Each arm of a quadcopter ends in a 10 mm wide tube, and a brushless motor up to 28 mm across has to sit beyond its end. From the motor's axis the tube stops 12.5 mm inboard; two M3 bolts pass through it 17 and 25 mm inboard, and an M2.5 screw enters a 4.5 mm round spacer 17.5 mm outboard. The customer's motor has M3 holes on 16 and 19 mm, crosswise, and its shaft end with clip, up to 8 mm across, sticks out below. Full thrust is 6 N, away from the arm; the yearly need is 4,000.

What's wanted is a flat bridge from the tube to the motor, with some freedom for the motor's holes. It is routed from 2 mm phenolic laminate.

A 28 mm disc supports the motor's whole face. A 17 mm shank runs back over the tube to both bolts, and 10 mm fillets join the two. Outboard, the disc narrows to a 3.2 mm radius around the spacer's screw, which makes the pad about 49 mm long.

The thrust pulls the pad off the tube, so bending peaks at the nearer bolt: 6 × 17 = 102 N mm. Beside its hole 13.8 × 2 mm of section is left, which sees 11 MPa.

The motor's screws go in slots 3.2 mm wide. Those on the two main axes run from 7.5 to 9.7 mm radius, so either pair of holes, at 8 or 9.5 mm, can lie either way. Four more slots stand at 45° and 123°. A 9 mm opening clears the shaft end.

The part in CadQuery (millimetres):

```python
"""Motor pad."""

import math
import cadquery as cq

M25_CLEAR = 2.7
M3_CLEAR = 3.2
MOTOR_U, TIP_U = 185, 202.5
PAD_BOLTS = (160, 168)
PAD, PAD_FROM, PAD_HALF, PAD_DISC, TIP_R = 2, 156.5, 8.5, 14, 3.2
MOTOR_BORE = 9
MOTOR_SLOTS = [(0, 7.5, 9.7), (45, 7.5, 10), (90, 7.5, 9.7), (123, 7.5, 8.7), (180, 7.5, 9.7)]  # angle and radii; takes the M3 motor face 16 x 19


def polar(radius, angle, centre=(0, 0)):
    return (centre[0] + radius * math.cos(math.radians(angle)), centre[1] + radius * math.sin(math.radians(angle)))


tip = (TIP_U - MOTOR_U, 0)
tangent = math.degrees(math.acos((PAD_DISC - TIP_R) / tip[0]))
head = (
    cq.Workplane("XY")
    .moveTo(*polar(PAD_DISC, tangent))
    .threePointArc((-PAD_DISC, 0), polar(PAD_DISC, -tangent))
    .lineTo(*polar(TIP_R, -tangent, tip))
    .threePointArc((tip[0] + TIP_R, 0), polar(TIP_R, tangent, tip))
    .close()
    .extrude(PAD)
)

shank_from, neck = PAD_FROM - MOTOR_U, -math.sqrt(PAD_DISC**2 - PAD_HALF**2)
shank = cq.Workplane("XY").center(shank_from / 2, 0).rect(-shank_from, 2 * PAD_HALF).extrude(PAD)

pad = head.union(shank)
pad = (
    pad.edges("|Z")
    .edges(cq.selectors.BoxSelector((neck - 0.1, -PAD_DISC, -1), (neck + 0.1, PAD_DISC, PAD + 1)))
    .fillet(10)
)
pad = pad.faces("<X").edges("|Z").fillet(1.5)

pad = pad.faces(">Z").workplane(origin=(0, 0, 0)).hole(MOTOR_BORE)
for angle, inner, outer in MOTOR_SLOTS:
    slot = (
        cq.Workplane("XY")
        .center((inner + outer) / 2, 0)
        .slot2D(outer - inner + M3_CLEAR, M3_CLEAR)
        .extrude(PAD)
    )
    for way in sorted({angle % 360, -angle % 360}):
        pad = pad.cut(slot.rotate((0, 0, 0), (0, 0, 1), way))

pad = (
    pad.faces(">Z")
    .workplane(origin=(0, 0, 0))
    .pushPoints([(u - MOTOR_U, 0) for u in PAD_BOLTS])
    .hole(M3_CLEAR)
)
pad = pad.faces(">Z").workplane(origin=(0, 0, 0)).pushPoints([tip]).hole(M25_CLEAR)

result = pad
```
